Design the piston body of a car damper. It works in a 32 mm bore on a 22 mm rod.

- Rod end: 10 mm spigot; a nut clamps the whole stack.
- Below lies a stack of flexible 28 mm discs that resists oil flowing down. Above, a loose 28 mm disc with a 15.15 mm hole lifts to let oil up. Both must seal when shut.
- Each flow must get past the disc at its entry side.
- A little oil must pass downward with the discs shut.
- A PTFE sleeve 1 mm thick goes round the body and must not slide off. It runs with 0.04 mm of play.
- Side force through the sleeve: 1.7 kN.
- Length: 18 mm at most.
- 50,000 a year, always in oil.

Sintered steel gives all the passages and pockets in one pressing, and both disc seats are then ground flat.

The body is 28 mm across and 16 mm long, with a 10.15 mm hole for the spigot. Six 3.5 mm passages alternate: three carry oil down, three up. At its entry each opens into a channel 5 mm wide and 2 mm deep, which runs out to the rim past the disc there. At its exit it opens into a kidney-shaped pocket. The pocket spreads the pressure under the disc and leaves about 1 mm of seat round it. The passages have 29 mm² each way.

One notch of 1.5 x 0.5 mm in the lower face gives the slow flow.

A ridge of 29.96 mm, 8 mm long, runs round the middle. The sleeve is formed over it, so the ridge locks it both ways and backs it against the side force.

CAD program (FreeCAD, mm):

```python
"""Piston. Three passages are fed from above and shut by the rebound discs; three are fed from below and shut by the check disc."""

import math

import FreeCAD as App
import Part
from FreeCAD import Vector

SPIGOT_D = 10
BORE = 32
PISTON_D, PISTON_H, PISTON_BAND_H, PISTON_BAND_T, PISTON_PLAY = 28, 16, 10, 1, 0.04
PORT_R, PORT_D, PORTS, INLET_W, INLET_DEEP, BLEED_W, BLEED_DEEP = 10.5, 3.5, 3, 5, 2, 1.5, 0.5
POCKET_R, POCKET_W, POCKET_ARC, POCKET_DEEP = 10.75, 4.2, 50, 0.8
DISC_PLAY = 0.15
RIDGE_D = BORE - PISTON_PLAY - 2 * PISTON_BAND_T
BAND_SEAT = (PISTON_H - PISTON_BAND_H) / 2
DRAFT = 10

O = Vector(0, 0, 0)
X = Vector(1, 0, 0)
Y = Vector(0, 1, 0)
Z = Vector(0, 0, 1)


def section(x, width, deep):
    """The drafted cross-section of a recess, in the XZ plane and centred on x."""
    low = width / 2
    high = low + (deep + 1) * math.tan(math.radians(DRAFT))
    return Part.Face(Part.makePolygon([
        Vector(x - low, 0, -deep),
        Vector(x + low, 0, -deep),
        Vector(x + high, 0, 1),
        Vector(x - high, 0, 1),
        Vector(x - low, 0, -deep),
    ]))


def round_end(x, width, deep):
    """The drafted half-round end of a recess, on the +y side of its section."""
    low = width / 2
    high = low + (deep + 1) * math.tan(math.radians(DRAFT))
    return Part.makeCone(low, high, deep + 1, Vector(x, 0, -deep), Z, 180)


def channel(start, end, width, deep):
    """A radial channel along x, sunk below z = 0, with drafted flanks."""
    run = section(start, width, deep).extrude(Vector(0, start - end, 0))
    shape = run.fuse(round_end(start, width, deep)).removeSplitter()
    return shape.rotated(Vector(start, 0, 0), Z, 90)


def pocket():
    """A kidney round a passage's mouth, which spreads the oil's pressure under the disc."""
    half = POCKET_ARC / 2
    profile = section(POCKET_R, POCKET_W, POCKET_DEEP).rotated(O, Z, -half)
    tip = round_end(POCKET_R, POCKET_W, POCKET_DEEP).rotated(O, Z, half)
    other_tip = (
        round_end(POCKET_R, POCKET_W, POCKET_DEEP)
        .rotated(Vector(POCKET_R, 0, 0), Z, 180)
        .rotated(O, Z, -half)
    )
    return profile.revolve(O, Z, POCKET_ARC).multiFuse([tip, other_tip]).removeSplitter()


face = [
    channel(PORT_R, PISTON_D, INLET_W, INLET_DEEP),
    pocket().rotated(O, Z, 180 / PORTS),
]
top = [s.translated(Vector(0, 0, PISTON_H)) for s in face]
bottom = [s.rotated(O, Y, 180) for s in face]
port = Part.makeCylinder(PORT_D / 2, PISTON_H + 2, Vector(PORT_R, 0, -1))
ports = [port.rotated(O, Z, i * 180 / PORTS) for i in range(2 * PORTS)]

piston = Part.makeCylinder(PISTON_D / 2, PISTON_H).fuse(
    Part.makeCylinder(
        RIDGE_D / 2,
        PISTON_BAND_H - 2 * PISTON_BAND_T,
        Vector(0, 0, BAND_SEAT + PISTON_BAND_T),
    )
)
piston = piston.cut(
    Part.makeCylinder((SPIGOT_D + DISC_PLAY) / 2, PISTON_H + 2, Vector(0, 0, -1))
)
for port in ports:
    piston = piston.cut(port)
for i in range(PORTS):
    turn = i * 360 / PORTS
    for recess in top + bottom:
        piston = piston.cut(recess.rotated(O, Z, turn))
piston = piston.cut(
    channel(POCKET_R, PISTON_D, BLEED_W, BLEED_DEEP).rotated(O, X, 180)
)

result = piston.removeSplitter()
Part.show(result)
```
